Left hull wall of a 75 kg tracked robot; it carries wheels, track motor and arm. Datum: ground under the front axle; (rearward,up), mm.
- Outline, set by covers: (51,340) (-115,156) (-115,84) (-77,46) (627,46) (665,84) (665,156) (621,205) (400,340).
- Driven axle (0,119): spigot 50, six M6 on 88. Idle axle (550,119): same, sliding ±3; jack M5 (489,106/132).
- Motor (136.8,90): pilot 40, four M5 on 52. Chain idler M6, sliding (92.4,159.4) to (87,134).
- Skid M8 (175/375,62); turret M6 (52/92/132,309).
- Cross bars, M4 pairs 11 apart: (-62/612,54) (-52/372/481/602,197) (245/305,52). Top bar M4 (60.7,323/334). Bulkheads M4 (199/351,100/300).
- Side panel M4 (-6,260) (75/350/530,232) (200/350,330); clip M5 (58,232).
- Edge screws: floors M4 90/195/223/327/355/460; deck M4 100/235/370; front slope M5 12/38/203 up; rear slope M4 25/229 down.
- Wheels turn 7 outside; screw heads on the driven one, 3.7.
- Load: 736 N, 190 outside the plate, at either axle; belt pull 700 N.
- Two yearly.

The worst load comes from an axle. 736 N at 190 mm is 140 N m, which puts about 1.1 kN on the most loaded of six M6 screws. I use 12 mm 6061-T6 plate. It also leaves 4 mm on each side of the M4 threads in its edges, so covers screw straight on without brackets.

The outline and three large windows are laser-cut. Seven pockets are milled from inside and leave a 2.5 mm skin, which saves weight and keeps the lower hull closed. Material stays full round the axles, motor and bar ends.

The driven axle and motor get reamed bores with a lead-in, since their distance sets the chain's slack. The idle axle gets a 50 mm slot and six 6.6 mm slots, all with 3 mm of travel each way.

With screw heads turning 3.7 mm away and a panel lying on the face, the screws for bars, bulkheads and turret are countersunk. Those of motor and driven axle sit in 3.5 mm counterbores.

CAD program (CadQuery, mm):

```python
"""Left side plate."""

import math
import cadquery as cq


def sin(degrees):
    return math.sin(math.radians(degrees))


def cos(degrees):
    return math.cos(math.radians(degrees))


def circle_of(d, count, x, y, first=0):
    return [(x + d / 2 * cos(first + k * 360 / count), y + d / 2 * sin(first + k * 360 / count)) for k in range(count)]


def corners_of(length, width, x=0, y=0):
    return [(x + a * length / 2, y + b * width / 2) for a, b in ((1, 1), (-1, 1), (-1, -1), (1, -1))]


def centres_for(links, pitch, n1, n2, r1, r2):
    """The distance between two wheels that a closed belt or chain of so many pitches spans."""
    c = links * pitch / 3
    for _ in range(30):
        a = math.asin((r1 - r2) / c)
        c = (links - n1 * (0.5 + a / math.pi) - n2 * (0.5 - a / math.pi)) * pitch / 2 / math.cos(a)
    return c


PITCH = {4: 0.7, 5: 0.8}  # ISO metric coarse
CLEAR = {4: 4.5, 5: 5.5, 6: 6.6, 8: 9}  # ISO 273 medium
SUNK_HEAD = 2.24  # ISO 10642, in diameters
LEAD_IN = 0.5  # chamfer on shaft ends, spigots and bores
BELT_PITCH = 10
BELT_BACK = 3
MAIN_TEETH = 66
MAIN_R = MAIN_TEETH * BELT_PITCH / 2 / math.pi
MAIN_BELT_TEETH = 176
CLEAT_H = 11
AXLE_Z = MAIN_R + BELT_BACK + CLEAT_H
WHEELBASE = (MAIN_BELT_TEETH - MAIN_TEETH) * BELT_PITCH / 2
AXLE_TRAVEL = 3  # each way: the other axle slides in to take the main belt, and out to tension it to 350 N a run
AXLE_BOLT_CIRCLE = 88
WALL = 12
HULL_BOTTOM, HULL_TOP = 46, 340
NOSE_Y, NOSE_LOW, NOSE_HIGH, NOSE_TOP, SLOPE = -115, 84, 156, 205, 48
CHIN_Y = NOSE_Y + NOSE_LOW - HULL_BOTTOM
BROW_Y = NOSE_Y + (NOSE_TOP - NOSE_HIGH) / math.tan(math.radians(SLOPE))
DECK_FRONT = NOSE_Y + (HULL_TOP - NOSE_HIGH) / math.tan(math.radians(SLOPE))
DECK_REAR = 400
BACK_SLOPE = math.degrees(math.atan2(HULL_TOP - NOSE_TOP, WHEELBASE - BROW_Y - DECK_REAR))
BACK_L = (HULL_TOP - NOSE_TOP) / sin(BACK_SLOPE)
RAIL_L = (HULL_TOP - NOSE_HIGH) / sin(SLOPE)
RAIL_SCREWS = (12, 38, RAIL_L - 45)
SHEET = 2
BAR_H = 12
BAR_SCREWS = 11
CHIN_BAR, BROW_BAR = (-62, HULL_BOTTOM + SHEET + BAR_H / 2), (-52, NOSE_TOP - SHEET - BAR_H / 2)
TRAY_BARS = [(372, BROW_BAR[1]), (481, BROW_BAR[1])]
BAY_Y, BAY_L, BULKHEAD_FLANGE, BULKHEAD_SCREWS = WHEELBASE / 2, 126, 22, (100, 300)  # battery bay
BAY_BARS = [(BAY_Y + u, HULL_BOTTOM + BAR_H / 2) for u in (-30, 30)]  # they carry the belly when it grounds under the pack
BARS = [CHIN_BAR, BROW_BAR, (WHEELBASE - CHIN_BAR[0], CHIN_BAR[1]), (WHEELBASE - BROW_BAR[0], BROW_BAR[1]), *TRAY_BARS, *BAY_BARS]
TOP_BAR_H, TOP_BAR_T = 25, 12
TOP_BAR = (DECK_FRONT + 4 + TOP_BAR_T / 2, HULL_TOP + SHEET - TOP_BAR_H / 2)
FLOOR_SCREWS, BAY_SCREWS, DECK_SCREWS, BACK_SCREWS = (90, 195), (BAY_Y - 52, BAY_Y + 52), (100, 235, 370), (25, BACK_L - 30)
PANEL_SCREWS = [(-6, 260), (75, 232), (200, 330), (350, 330), (350, 232), (530, 232)]
SKIN = 2.5  # left under the side plates' pockets
POCKET_R = 9
BAY_POCKET = corners_of(120, 144, BAY_Y, 152)
BROW_POCKET = [(-36, 178), (130, 178), (130, 222), (-20, 222)]
STERN_POCKET = [(498, 178), (586, 178), (570, 222), (498, 222)]
NOSE_POCKET = [(-105, 88), (-85, 68), (-57, 68), (-57, 182), (-73, 182), (-105, 146)]
END_POCKET, MOTOR_POCKET = [(74, 58), (140, 58), (186, 96), (186, 170), (74, 170)], corners_of(78, 40, 147, 150)
FRONT_WINDOW = [(-8, 242), (188, 242), (188, 292), (37, 292)]
BAY_WINDOW = corners_of(116, 90, BAY_Y, 277)
REAR_WINDOW = [(364, 240), (522, 240), (392, 322), (364, 322)]
SPINDLE_SEAT = 50
SPINDLE_BOLT_SUNK = 3.5
AXLE_JACK_U = 61
AXLE_JACK_SCREWS = 26
SKID_POSTS = (BAY_Y - 100, BAY_Y + 100)
SKID_Z = 62
CHAIN_PITCH = 9.525
CHAIN_LINKS = 56
WHEEL_SPROCKET = 38
MOTOR_SPROCKET = 13
CHAIN_R1, CHAIN_R2 = (CHAIN_PITCH / 2 / math.sin(math.pi / n) for n in (WHEEL_SPROCKET, MOTOR_SPROCKET))
CHAIN_TAUT = centres_for(CHAIN_LINKS, CHAIN_PITCH, WHEEL_SPROCKET, MOTOR_SPROCKET, CHAIN_R1, CHAIN_R2)
CHAIN_C = CHAIN_TAUT - 0.25  # gives a new chain its running play
CHAIN_DROOP, CHAIN_PLATE = 12, 8.2
CHAIN_TAPER = math.degrees(math.asin((CHAIN_R1 - CHAIN_R2) / CHAIN_C))
IDLER_D = 30
IDLER_U = 82
IDLER_TRAVEL = 24
IDLER_V = (CHAIN_R1 + (CHAIN_PLATE + IDLER_D) / 2 - IDLER_U * sin(CHAIN_TAPER)) / cos(CHAIN_TAPER)
TRACK_MOTOR_PILOT = 40
TURRET_Z = 304
TURRET_T = 10
TURRET_SCREWS = (52, 92, 132)
LEAD_CLIP = (58, 232)


def slab(corners, z, thickness):
    """Extrudes an outline from height z."""
    return cq.Workplane("XY", origin=(0, 0, z)).polyline(corners).close().extrude(thickness)


def by_chain(u, v=0):
    """A place on the side plate, u from the driven axle toward its motor and v above that line."""
    return u * cos(CHAIN_DROOP) + v * sin(CHAIN_DROOP), AXLE_Z - u * sin(CHAIN_DROOP) + v * cos(CHAIN_DROOP)


def from_outside(points):
    """Points as seen on the outer face, whose workplane looks along -z."""
    return [(y, -z) for y, z in points]


def tapped(origin, along, outward, places, m, depth):
    """Blind tapped holes with drill points, at places along an edge of the plate."""
    core, drilled = m - PITCH[m], depth + 3 * PITCH[m]
    tip = drilled + core / 2 * math.tan(math.radians(20))
    hole = (
        cq.Workplane("XZ")
        .polyline([(0, 0), (m / 2, 0), (m / 2, -depth), (core / 2, -depth), (core / 2, -drilled), (0, -tip)])
        .close()
        .revolve(360, (0, 0, 0), (0, 1, 0))
        .val()
    )
    edge = cq.Workplane(cq.Plane(origin=origin, xDir=along, normal=outward))
    return edge.pushPoints([(s, 0) for s in places]).eachpoint(lambda loc: hole.moved(loc), True)


BAR_ENDS = [(y + u * BAR_SCREWS / 2, z) for y, z in BARS for u in (-1, 1)] + [(TOP_BAR[0], TOP_BAR[1] - 1 + v * BAR_SCREWS / 2) for v in (-1, 1)]
BULKHEAD_NUT_Y = BULKHEAD_FLANGE / 2 + 2
BULKHEAD_ENDS = [(BAY_Y + u * (BAY_L / 2 + BULKHEAD_NUT_Y), z) for u in (-1, 1) for z in BULKHEAD_SCREWS]
TURRET_ENDS = [(y, TURRET_Z + TURRET_T / 2) for y in TURRET_SCREWS]

nose = [(BROW_Y, NOSE_TOP), (NOSE_Y, NOSE_HIGH), (NOSE_Y, NOSE_LOW), (CHIN_Y, HULL_BOTTOM)]
outline = [(DECK_FRONT, HULL_TOP), *nose[1:], *[(WHEELBASE - y, z) for y, z in nose[::-1]], (DECK_REAR, HULL_TOP)]
motor, driven, idle = by_chain(CHAIN_C), 0, WHEELBASE  # the left motor drives the front wheel
axle_jack_holes = [(idle - AXLE_JACK_U, AXLE_Z + v * AXLE_JACK_SCREWS / 2) for v in (-1, 1)]

plate = slab(outline, 0, WALL).edges("|Z").fillet(3)

# windows
plate = (
    plate
    .cut(slab(FRONT_WINDOW, 0, WALL).edges("|Z and (not <X)").fillet(8).edges("<X").fillet(6))
    .cut(slab(BAY_WINDOW, 0, WALL).edges("|Z").fillet(8))
    .cut(slab(REAR_WINDOW, 0, WALL).edges("|Z and (not >X)").fillet(8).edges(">X").fillet(6))
)

# pockets in the inner face
turned_round = [[(WHEELBASE - y, z) for y, z in pocket] for pocket in (NOSE_POCKET, END_POCKET)]
for pocket in (NOSE_POCKET, BROW_POCKET, MOTOR_POCKET, BAY_POCKET, STERN_POCKET, *turned_round):
    plate = plate.cut(slab(pocket, SKIN, WALL - SKIN).edges("|Z").fillet(POCKET_R))

# slots and bores from the inner face
plate = (
    plate.faces(">Z").workplane(origin=(0, 0, 0))
    .pushPoints([(idle, AXLE_Z)])
    .slot2D(SPINDLE_SEAT + 2 * AXLE_TRAVEL, SPINDLE_SEAT)
    .cutThruAll()
    .pushPoints(circle_of(AXLE_BOLT_CIRCLE, 6, idle, AXLE_Z))
    .slot2D(CLEAR[6] + 2 * AXLE_TRAVEL, CLEAR[6])
    .cutThruAll()
    .pushPoints([by_chain(IDLER_U, IDLER_V + (2 - IDLER_TRAVEL) / 2)])
    .slot2D(IDLER_TRAVEL + 2 + CLEAR[6], CLEAR[6], 90 - CHAIN_DROOP)
    .cutThruAll()
    .pushPoints([(driven, AXLE_Z)])
    .cskHole(SPINDLE_SEAT, SPINDLE_SEAT + 2 * LEAD_IN, 90)
    .pushPoints([motor])
    .cskHole(TRACK_MOTOR_PILOT, TRACK_MOTOR_PILOT + 2 * LEAD_IN, 90)
    .pushPoints([(y, SKID_Z) for y in SKID_POSTS])
    .hole(CLEAR[8])
)

# screw holes from the outer face
plate = (
    plate.faces("<Z").workplane(origin=(0, 0, 0))
    .pushPoints(from_outside(circle_of(AXLE_BOLT_CIRCLE, 6, driven, AXLE_Z)))
    .cboreHole(CLEAR[6], 11, SPINDLE_BOLT_SUNK)
    .pushPoints(from_outside(TURRET_ENDS))
    .cskHole(CLEAR[6], SUNK_HEAD * 6, 90)
    .pushPoints(from_outside(axle_jack_holes))
    .cskHole(CLEAR[5], SUNK_HEAD * 5, 90)
    .pushPoints(from_outside(circle_of(52, 4, *motor, 45)))
    .cboreHole(CLEAR[5], 10, 3.5)
    .pushPoints(from_outside(BAR_ENDS + BULKHEAD_ENDS))
    .cskHole(CLEAR[4], SUNK_HEAD * 4, 90)
    .pushPoints(from_outside(PANEL_SCREWS))
    .hole(4)
    .pushPoints(from_outside([LEAD_CLIP]))
    .hole(5)
)

# tapped holes in the edges
floor_places = (*FLOOR_SCREWS, *BAY_SCREWS, *[WHEELBASE - y for y in FLOOR_SCREWS])
plate = (
    plate
    .cut(tapped((0, HULL_BOTTOM, WALL / 2), (1, 0, 0), (0, -1, 0), floor_places, 4, 8))
    .cut(tapped((0, HULL_TOP, WALL / 2), (1, 0, 0), (0, 1, 0), DECK_SCREWS, 4, 8))
    .cut(tapped((NOSE_Y, NOSE_HIGH, WALL / 2), (cos(SLOPE), sin(SLOPE), 0), (-sin(SLOPE), cos(SLOPE), 0), RAIL_SCREWS, 5, 9))
    .cut(tapped((DECK_REAR, HULL_TOP, WALL / 2), (cos(BACK_SLOPE), -sin(BACK_SLOPE), 0), (sin(BACK_SLOPE), cos(BACK_SLOPE), 0), BACK_SCREWS, 4, 8))
)

result = plate
```
